The torso of a serving robot is a plastic shell in a front and a rear half. This piece holds the top of both halves to the steel neck.

- Neck: a round steel tube, 40 mm across, upright on the robot's axis. The joint to it is permanent.
- Shell: 3 mm thick. Each half has two M4 screws from outside, on a radius of 113 mm, 40° either side of straight ahead or straight back.
- At the screws the shell's outer face is 1,150.5 mm above the floor and slopes 8° down and outward.
- Load: 100 N of horizontal push on either half, and the shells' weight of about 2 kg.
- The screws are driven from outside, with no access behind.
- 200 a year.

Only four points need support, so the plate is a small ring with four fingers. It is laser-cut from 2 mm S235 and welded to the neck.

The ring is 88 mm across, with a 40.35 mm bore that slips over the tube. Each finger is 16 mm wide and has a single 8° bend, so its tip lies flat under the sloping shell with a nominal 0.2 mm gap. Sheet this thin can't hold an M4 thread, so each tip has a 5.4 mm hole for a clinch nut. The screws then go in from outside with no spanner behind.

A push on one half loads two fingers with 50 N each, at worst squarely edgewise, where they are stiff: about 40 MPa at the root. The shells' weight, 5 N on each finger at 69 mm, adds about 32 MPa.

The model, in FreeCAD:

```python
"""Neck plate."""

import FreeCAD as App
import Part
from FreeCAD import Vector
from math import asin, copysign, cos, degrees, radians, sin

TORSO = ((112, 652), 17, (290,), (290, 0), (280, -17), (72, -79), (600, -87), (8,), (12, 0), (12,))
WALL = 3
SHEET = 2
CLINCH = {3: (4.2, 6.3, 1.5), 4: (5.4, 7.9, 2)}  # self-clinching nuts: hole, body, height
COLLAR_GAP = 0.2
SLIP = 0.35
SHELL_TAB_W = 16
SHELL_TAB_TIP = 8
NECK_SCREW_Z, NECK_SCREW_TURNS, NECK_TAB_ROOT, NECK_PLATE_R = 1150.5, (50, 130), 11, 44
NECK_D = 40
SIDES = (-1, 1)


def spot(profile, z):
    """Radius and lean of the outer surface at a height."""
    (r, start_z), lean, *steps = profile
    out = lambda a: Vector(cos(radians(a)), 0, -sin(radians(a)))
    point = Vector(r, 0, start_z)
    for size, *end in steps:
        if end:
            radius = copysign(size, lean - end[0])
            centre = point - out(lean) * radius
            point = centre + out(end[0]) * radius
            if point.z >= z:
                lean = degrees(asin((centre.z - z) / radius))
                return (centre + out(lean) * radius).x, lean
            lean = end[0]
        else:
            way = Vector(sin(radians(lean)), 0, cos(radians(lean)))
            point = point + way * size
            if point.z >= z:
                return (point + way * ((z - point.z) / way.z)).x, lean
    raise ValueError("height is above the profile")


def seat(profile, z):
    """A place on the outer surface, on the +x side; its z axis points out of the shell."""
    r, lean = spot(profile, z)
    return App.Placement(Vector(r, 0, z), App.Rotation(Vector(0, 1, 0), 90 + lean))


def strip(points, t, width):
    """A bent sheet whose middle runs through points in the XZ plane; the inside radius is one thickness."""
    ways = [(b - a).normalize() for a, b in zip(points, points[1:])]
    left = [Vector(-w.z, 0, w.x) * (t / 2) for w in ways]
    mitres = [left[0], *((a + b) * (1 / (1 + u.dot(v))) for a, b, u, v in zip(left, left[1:], ways, ways[1:])), left[-1]]
    outline = [p - m for p, m in zip(points, mitres)] + [p + m for p, m in zip(points, mitres)][::-1]
    face = Part.Face(Part.makePolygon(outline + outline[:1]))
    sheet = face.translated(Vector(0, -width / 2, 0)).extrude(Vector(0, width, 0))
    for p, m, u, v in zip(points[1:], mitres[1:], ways, ways[1:]):
        for side in SIDES:
            corner = p + m * side
            edges = [e for e in sheet.Edges if (e.CenterOfMass - corner).Length < 0.01]
            sheet = sheet.makeFillet(t if side * (u.x * v.z - u.z * v.x) > 0 else 2 * t, edges)
    return sheet


def tab_line(profile, wall, screw_z, gap, plate_z, root_r):
    """The middle line of a plate's finger whose bent tip lies inside a shell, under a screw."""
    place = seat(profile, screw_z)
    hole = place.multVec(Vector(0, 0, -wall - gap - SHEET / 2))
    along = place.Rotation.multVec(Vector(1, 0, 0))
    knee = hole + along * ((plate_z - hole.z) / along.z)
    tip = hole + (hole - knee).normalize() * SHELL_TAB_TIP
    return [Vector(root_r, 0, plate_z), knee, tip]


def both_halves(turns):
    return [turn + half for half in (0, 180) for turn in turns]


def fingers(profile, wall, screw_z, turns, gap, plate_z, root_r):
    """A plate's bent fingers, each with a hole for a clinch nut, for both halves of a shell."""
    finger = strip(tab_line(profile, wall, screw_z, gap, plate_z, root_r), SHEET, SHELL_TAB_W)
    hole = Part.makeCylinder(CLINCH[4][0] / 2, 3 * SHEET, Vector(0, 0, -wall - 1.5 * SHEET))
    finger = finger.cut(hole.transformed(seat(profile, screw_z).toMatrix()))
    return [finger.rotated(Vector(0, 0, 0), Vector(0, 0, 1), turn) for turn in both_halves(turns)]


level = seat(TORSO, NECK_SCREW_Z).multVec(Vector(-NECK_TAB_ROOT, 0, -WALL - COLLAR_GAP - SHEET / 2)).z
base = Vector(0, 0, level - SHEET / 2)
plate = Part.makeCylinder(NECK_PLATE_R, SHEET, base)
plate = plate.cut(Part.makeCylinder((NECK_D + SLIP) / 2, SHEET, base))
plate = plate.fuse(fingers(TORSO, WALL, NECK_SCREW_Z, NECK_SCREW_TURNS, COLLAR_GAP, level, NECK_PLATE_R - 5))

result = plate.removeSplitter()
Part.show(result)
```
